Please design the piece that joins a controller's front plate to its box. It is used twice, along the tray floor and, turned over, under the cover's top. One pattern must serve both, so we need 1,200 a year for 600 boxes.

Measure x from the box's centreline, depth from the plate's back, and height from the inner face of the floor or top.

- Plate: four M3 studs, 6 mm long, at x = ±30 and ±85, height 11.9 mm.
- Tray: 3.8 mm holes at x = 0 and ±88, depth 7 mm.
- Cover: 3.8 mm holes at x = 0 and ±61, depth 7 mm.

The tray and cover screws go in from outside, when the inside is out of reach. Side screws end at x = ±95.8, a lamp's catch begins at height 18.4 mm, and other flanges begin at depth 25 mm.

Pulling a plug out at the rear loads the studs at one end with 50 N, square to the plate. The air is dry.

Two faces at right angles have to be joined along their edge, so this is a plain angle: 1 mm DC01 steel, laser-cut, bent once and zinc-plated.

The 50 N acts 11.4 mm above the middle of the lower leg, which makes 570 N mm. If half the length, 93 mm, carries it, the bend sees about 37 MPa. On the line of screw holes, with 82 mm of steel left, it is about 42 MPa. DC01 yields at 140 MPa or more, so 1 mm is enough.

The leg behind the plate is 18 mm high, 0.4 mm short of the lamp's catch. The other is 14 mm deep, with its holes in the middle. At 185.4 mm long, the angle ends 3.1 mm before the side screws.

That second leg has five 4.2 mm holes, at x = 0, ±61 and ±88, so one blank fits tray and cover. Each angle gets clinch nuts in the three holes its place uses, because nobody can hold a loose nut inside. The studs pass through four 3.8 mm holes.

The model, in OpenSCAD:

```openscad
// Front angle, as it lies on the tray floor.
// The plate's back is at y = D, and depth runs toward -y from there.
// The inner face of the floor is at z = FLOOR.

$fn = 96;

T = 1;
BEND_R = 1;
FLANGE = 14;
SCREW_IN = 7;
CLEAR_M3 = 3.8;
CLINCH_M3 = 4.2;
W = 201.6;
H = 146.8;
D = 392;
PLATE_H = 177;
BOTTOM = (PLATE_H - H) / 2;
FLOOR = BOTTOM + T;
TRAY_X = W / 2 - T - 0.1;
TOP_SCREW_X = 61;
FOOT_SCREW_X = 88;
ANGLE_H = 18;
ANGLE_STUD_X = [-85, -30, 30, 85];
ANGLE_STUD_Z = 28;

function arc(centre, r, from, to, steps = 24) =
    [for (i = [0:steps])
        let (a = from + (to - from) * i / steps)
        centre + r * [cos(a), sin(a)]];

// Section of the bent sheet, with y across and z up.
module section() {
    bend = [D - T - BEND_R, FLOOR + T + BEND_R];
    polygon(concat(
        [[D - FLANGE, FLOOR]],
        arc(bend, BEND_R + T, -90, 0),
        [[D, FLOOR + ANGLE_H], [D - T, FLOOR + ANGLE_H]],
        arc(bend, BEND_R, 0, -90),
        [[D - FLANGE, FLOOR + T]]
    ));
}

difference() {
    rotate([90, 0, 90])
        linear_extrude(height = 2 * (TRAY_X - SCREW_IN), center = true)
            section();

    for (x = [-FOOT_SCREW_X, -TOP_SCREW_X, 0, TOP_SCREW_X, FOOT_SCREW_X])
        translate([x, D - SCREW_IN, BOTTOM])
            cylinder(d = CLINCH_M3, h = 3 * T);

    for (x = ANGLE_STUD_X)
        translate([x, D + T, ANGLE_STUD_Z])
            rotate([90, 0, 0])
                cylinder(d = CLEAR_M3, h = 3 * T);
}
```
